A small piston runs through an O-ring at the bottom of a cup. This part passes a spring's force to the O-ring. All depths are from the floor of the O-ring's seat.
- Piston: Ø3 mm, moving 17 mm to and fro through the part; it must not be scratched.
- O-ring: 3 x 1 mm, greased, filling the seat to 1.1 mm.
- Seat: Ø4.75 mm up to 1.4 mm, then opening to Ø4.92 mm at 1.8 mm; the cup's bore above is Ø4.92 to 5.02 mm.
- Spring: Ø4.5 mm outside, Ø3.7 mm inside, its end at 3.1 mm, pressing with 3.1 N.
- It must follow the O-ring freely and drop in by hand.
- 60,000 a year.

The ring must reach into the narrow seat yet be guided by the wider cup, so it has two diameters. A 4.61 mm nose enters the seat by 0.3 mm with 0.07 mm of clearance all round, which leaves the O-ring little gap to creep into. Behind a short cone the body grows to 4.8 mm. There the cup centres it, and the spring gets a full flat to stand on.

The length is 2 mm, from O-ring to spring. The 3.2 mm bore stays 0.1 mm clear of the piston, and if they do touch, acetal will not mark polished steel.

At 60,000 a year it is moulded. The parting line lies at the wide end, away from the face that presses the O-ring, and tumbling takes off the flash.

The model, in build123d:

```python
"""Support ring. x runs from the nose's face on the O-ring, 1.1 mm from the seat's floor, toward the spring."""

from build123d import *

PISTON_D = 3
CUP_BORE = 5
SEAT_D = 4.75
SUPPORT_L = 2


def turned(profile, axis=Axis.X):
    """A round body from (place along the axis, radius) points."""
    with BuildPart() as p:
        with BuildSketch(Plane.XY if axis == Axis.X else Plane.ZX):
            Polygon(*profile, align=None)
        revolve(axis=axis)
    return p.part


bore, nose, r = PISTON_D / 2 + 0.1, SEAT_D / 2 - 0.07, CUP_BORE / 2 - 0.1

result = turned([(0, bore), (0, nose), (0.8, nose), (1, r), (SUPPORT_L, r), (SUPPORT_L, bore)])
```
